A gas spring lifts the lid of a delivery cart's parcel box; this piece holds the spring's lower end. Datum: the inside corner between the box's floor and side wall, both of 1.9 mm aluminium with a 1.9 mm inside bend.

- The spring's ball stud has an M6 thread 10 mm long. Its axis runs along the box, parallel to the wall, 53 mm from the wall and 48 above the floor.
- The same stud holds a lanyard's eyelet, 0.8 mm thick, and a nut 5.2 mm high, both on the far side from the spring.
- The spring pushes down with about 125 N, its ball 9 mm off the mounting face. In a gust the lanyard pulls up with about 350 N.
- Cable trunking runs along the wall from 68 mm up. Parcels lie nearby.
- 300 a year.

The stud's thread limits the thickness: 10 mm less eyelet and nut leaves 4 mm. Sheet of 3.04 mm fits, and the nut still engages fully.

So thin a plate needs support on two sides. It is a gusset across the corner, welded to both floor and wall, in the same kind of aluminium as the box. The ball's offset bends it by 125 x 10.5 mm = 1.3 N m. Over its 60 mm width at the floor that is only 14 MPa. In a gust the lanyard pulls up on the other side, 3.3 mm from the plate's middle (half the plate, the eyelet and half a 2 mm cord), and bends it the same way by another 350 x 3.3 mm = 1.2 N m. Together that makes 27 MPa, still well under the 65 MPa that this aluminium bears beside a weld.

It is laser cut flat and coated with the box. The inner corner is cut off by 4 mm to clear the bend between floor and wall. The top edge ends 59 mm above the floor, under the trunking.

The plate reaches 11 mm beyond the centre of the stud's 6.6 mm hole, and the corner that faces the parcels is rounded to 10 mm.

CAD program (build123d, mm):

```python
"""Strut foot. x runs toward the side wall, y up, and z along the box from the middle of the plate's thickness.
The inside corner between floor and wall lies at x = 323.1, y = 386.9."""

from build123d import *

BOX_T = 1.9
PLATE_T = 3.04
CLEAR = {3: 3.4, 4: 4.5, 5: 5.5, 6: 6.6, 8: 9, 10: 11}
DECK_Z = 385
BOX_Y = 325
STRUT_FOOT = (270, 435)

wall, floor, (y, z) = BOX_Y - BOX_T, DECK_Z + BOX_T, STRUT_FOOT
with BuildPart() as foot:
    with BuildSketch() as side:
        Polygon((y - 11, floor), (wall - 4, floor), (wall, floor + 4), (wall, z + 11), (y - 11, z + 11), align=None)
        fillet(side.vertices().sort_by_distance((y, z, 0))[0], 10)
        with Locations(STRUT_FOOT):
            Circle(CLEAR[6] / 2, mode=Mode.SUBTRACT)
    extrude(amount=PLATE_T / 2, both=True)

result = foot.part
```
